- The grip at the end of a coffee grinder's crank; it spins once for each turn of the crank.
- Datum: the knob's foot, z = 0, which runs on a plastic pad 20 mm across.
- Fixed steel pin: 8 mm thick, with a head 11 mm across and 2 mm high whose underside is at z = 16.5. The head must hold the knob on with a little end play.
- The pin is fitted from above. A separate cap then closes the top: a disc 22.4 mm across and 2 mm thick over a skirt 20.6 mm across and 4 mm deep. The skirt has a barb, 21.6 mm across, that starts 2.1 mm below the disc.
- The hand pushes sideways with 9 N in use and 36 N at a jam.
- At most 46 mm high.
- Kitchen use, without lubrication. 50,000 a year.

PP suits both needs here: it runs dry on steel at a low load, and it is flexible enough to strip off a mould core. At a jam the pin presses on the bore with only 36 / (8 × 16) = 0.3 MPa on average.

The knob is a hollow shell with 2 mm walls, 28 mm high, widening from 20 mm at the foot to 26.4 mm at the top. A separate tube inside forms the bearing, 8.2 mm in the bore at the foot and 16 mm long, which leaves 0.5 mm of end play under the pin's head.

The mouth has a recess 2 mm deep, so the cap lies flush with a 0.4 mm seam round it. Below is a bead of 20.8 mm for the cap's barb to catch behind. It is ramped on both sides: the upper ramp guides the cap in, and the lower one lets the bead strip off the core without a moving tool part.

The part in CadQuery (millimetres):

```python
"""Knob. The bead for the cap has a ramp on both sides, so that it strips off the core."""

from math import radians, tan
import cadquery as cq

WALL, DRAFT, PLAY = 2, 0.5, 0.1
KNOB_D, KNOB_CAP_D, KNOB_SEAM = 26.4, 22.4, 0.4
KNOB_H, KNOB_FOOT_D, KNOB_BEARING, BEAD_D, BARB, CATCH, FLANK = 28, 20, 16, 20.8, 0.5, 1.6, 0.5
PIN_D = 8


def lean(height, angle=DRAFT):
    return height * tan(radians(angle))


def profile(*corners):
    """A closed outline; a corner's third number rounds it."""
    points = [corner[:2] for corner in corners]
    sketch = cq.Sketch().polygon(points + points[:1])
    for x, y, radius in (corner for corner in corners if len(corner) == 3):
        sketch = sketch.reset().vertices(cq.selectors.NearestToPointSelector((x, y, 0))).fillet(radius)
    return sketch.reset()


rim, foot, mouth, bead, bore = KNOB_D / 2, KNOB_FOOT_D / 2, KNOB_CAP_D / 2 + KNOB_SEAM, BEAD_D / 2, PIN_D / 2 + PLAY
ledge, belly = KNOB_H - WALL, KNOB_H / 2
outline = profile((bore, 0), (foot, 0, 1), (rim - 0.5, belly, 25), (rim, KNOB_H, 1), (mouth, KNOB_H, 0.3), (mouth, ledge),
                  (bead + 0.3, ledge), (bead, ledge - 1), (bead, ledge - CATCH), (bead + BARB, ledge - CATCH - FLANK),
                  (rim - 0.5 - WALL, belly, 23), (foot + 0.5 - WALL, WALL, 0.5), (bore + WALL, WALL, 0.5),
                  (bore + WALL - 0.2, KNOB_BEARING), (bore + lean(KNOB_BEARING), KNOB_BEARING))
knob = cq.Workplane("XZ").placeSketch(outline).revolve(360, (0, 0, 0), (0, 1, 0))

result = knob
```
